- Strut that holds a bench's backrest at its angle.
- Datum: an M10 bolt with a plain shank, on which the strut hangs in a U lug. The lug is 27 mm wide inside and its floor is 19 mm from the bolt's centre.
- At the foot: a 20 mm round catch bar, 92 mm long, fixed crosswise with its centre 343 mm from the bolt. It drops into a rack.
- On the lower face, 131 mm from the bolt: a 16 mm stud, on which the strut stands in the lowest setting.
- Compression up to 9.1 kN, with the backrest level.
- Lowest setting, with the user's load on the middle of the backrest: 2.85 kN at the stud, square to the strut, held at the bolt and the bar.
- It must hang and swing freely. Painted; 20,000 a year.

The lowest setting governs, not the compression. The stud's push bends the strut with 2.85 kN × 131 × 212 / 343 = 0.23 kN·m. A 25 × 20 × 2 mm box tube, 20 mm deep in that direction, has a section modulus of 0.86 cm³ and sees 270 MPa. S235 would yield; S355 holds with about a third in hand. As a strut it sees only some 60 MPa.

The 25 mm width leaves 1 mm each side in the lug. The tube ends 13.5 mm past the bolt, so its corner turns at 16.8 mm and clears the lug's floor at 19 mm. The bolt hole is 10.3 mm, a close fit on the shank.

The foot is coped to 20 mm, so the catch bar nests 4 mm into the tube's end and is placed for welding. The tube is sawn, coped and drilled, with no bends.

CAD program (FreeCAD, mm):

```python
"""Prop."""

import FreeCAD as App
import Part
from FreeCAD import Vector

PROP_TUBE = (25, 20, 2)
PIN_10 = 10.3  # for an M10 bolt's plain shank; painted, it is 0.15 over it
TAIL = 13.5
PROP_L = 343
CATCH_D = 20
COPE = 4


def rounded_bar(width, depth, radius, start, end):
    bar = Part.makeBox(
        end - start, width, depth, Vector(start, -width / 2, -depth / 2)
    )
    long_edges = [e for e in bar.Edges if e.BoundBox.XLength > (end - start) / 2]
    return bar.makeFillet(radius, long_edges)


def box_tube(tube, start, end):
    width, depth, wall = tube
    bore = rounded_bar(width - 2 * wall, depth - 2 * wall, wall, start, end)
    return rounded_bar(width, depth, 2 * wall, start, end).cut(bore)


def across(x, width, diameter):
    return Part.makeCylinder(
        diameter / 2, 2 * width, Vector(x, -width, 0), Vector(0, 1, 0)
    )


PROP_SPAN = (-TAIL, PROP_L - CATCH_D / 2 + COPE)

result = (
    box_tube(PROP_TUBE, *PROP_SPAN)
    .cut(across(PROP_L, PROP_TUBE[0], CATCH_D))
    .cut(across(0, PROP_TUBE[0], PIN_10))
)
Part.show(result)
```
